- Carries torque down through a swivelling wheel turret, from the last spur gear to a bevel pinion.
- Datum: lower end of the turret's sleeve, z = 0, on the swivel axis.
- Sleeve: 26.7 long. Its bore is Ø3.15 up to z 3.5, then widens to Ø3.55 at the top.
- Bevel pinion below: Ø1.92 bore, from z -5.9 to -0.15. Its teeth mesh 6.25 from the axis, at z -5.5.
- Spur gear above: Ø1.92 bore, from z 26.85 to 32.8.
- Top bearing: Ø2.15 blind bore, from z 33.4 to 37.1.
- The shaft goes in through the sleeve from below, with the pinion already on. The gear follows by hand press.
- 140 rpm; 34 mN·m rated, 180 mN·m at stall.
- Indoor, greased; 100,000 a year.

The two gears need positive stops, because a hand press has no other measure of depth. So the shaft is 3 mm across in the sleeve and steps down to 2 mm at both ends. The shoulders are 27.0 mm apart, against 26.7 mm of sleeve, which leaves 0.3 mm of float.

The thin ends serve the assembly as well: the upper one, knurled for its gear, passes the 3.15 mm bore without scraping it. The tip stays smooth and runs 2.5 mm deep in the top bearing.

The weakest section is the 2 mm end. At stall it sees 16 × 180 ÷ (π × 2³) = 115 MPa in shear. The bevel teeth bend it too: they push with 180 ÷ 6.25 = 29 N, 5.35 mm below the shoulder, which adds 32 × 29 × 5.35 ÷ (π × 2³) = 198 MPa. Together that is √(198² + 3 × 115²) = 281 MPa, which is within reach of C10C hardened by forming, at a yield of some 400 MPa.

Heading from 3 mm wire suits 100,000 a year, with no chips. Each end loses 1 − (2 ÷ 3)² = 56% of its section, and an open die takes about 30% at a blow. So the ends go down in three steps, by way of 2.6 and 2.3 mm, and a last blow squares the shoulders. The ends are pointed by 0.2 mm to start the presses. The finish is nickel.

The model, in CadQuery:

```python
"""Drive shaft, upright on the swivel axis. Here z = 0 is the floor, 22.5 below the lower end of the turret's sleeve."""

import cadquery as cq

PIN_D = 2
PIN_POINT = 0.2
TURRET_Z = 26.4
WASHER_T = 1.6
BEARING_Z = TURRET_Z + WASHER_T
BEARING_L = 19
CLIP_Z = BEARING_Z + BEARING_L + 0.4
SLEEVE_FOOT_Z = 22.5
SLEEVE_TOP_Z = CLIP_Z + 1.8
SHAFT_D, SHAFT_FLOAT = 3, 0.15  # its ends are 2 across, so that their knurls pass the sleeve
SHAFT_Z, SHAFT_LOW_Z, SHAFT_HIGH_Z = 16.8, SLEEVE_FOOT_Z - SHAFT_FLOAT, SLEEVE_TOP_Z + SHAFT_FLOAT  # its foot and its two shoulders
DECK_Z = BEARING_Z + BEARING_L - 3
MIDDLE_Z = DECK_Z + 5.8
MIDDLE_PINION_L = 4
MIDDLE_FACE = 2.6
GEAR_TOP_Z = MIDDLE_Z + MIDDLE_PINION_L + MIDDLE_FACE
SHAFT_TOP_Z = GEAR_TOP_Z + 2


def stepped(steps, start):
    """The (radius, height) corners of a shaft with pointed ends, from the (diameter, end) of its steps."""
    starts = [start, *[end for d, end in steps]]
    corners = [(d / 2, z) for (d, end), low in zip(steps, starts) for z in (low, end)]
    (first, _), (last, end) = corners[0], corners[-1]
    return [(0, start), (first - PIN_POINT, start), (first, start + PIN_POINT), *corners[1:-1], (last, end - PIN_POINT), (last - PIN_POINT, end), (0, end)]


SHAFT_PROFILE = stepped([(PIN_D, SHAFT_LOW_Z), (SHAFT_D, SHAFT_HIGH_Z), (PIN_D, SHAFT_TOP_Z)], SHAFT_Z)

result = cq.Workplane("XZ").polyline(SHAFT_PROFILE).close().revolve(360, (0, 0, 0), (0, 1, 0))
```
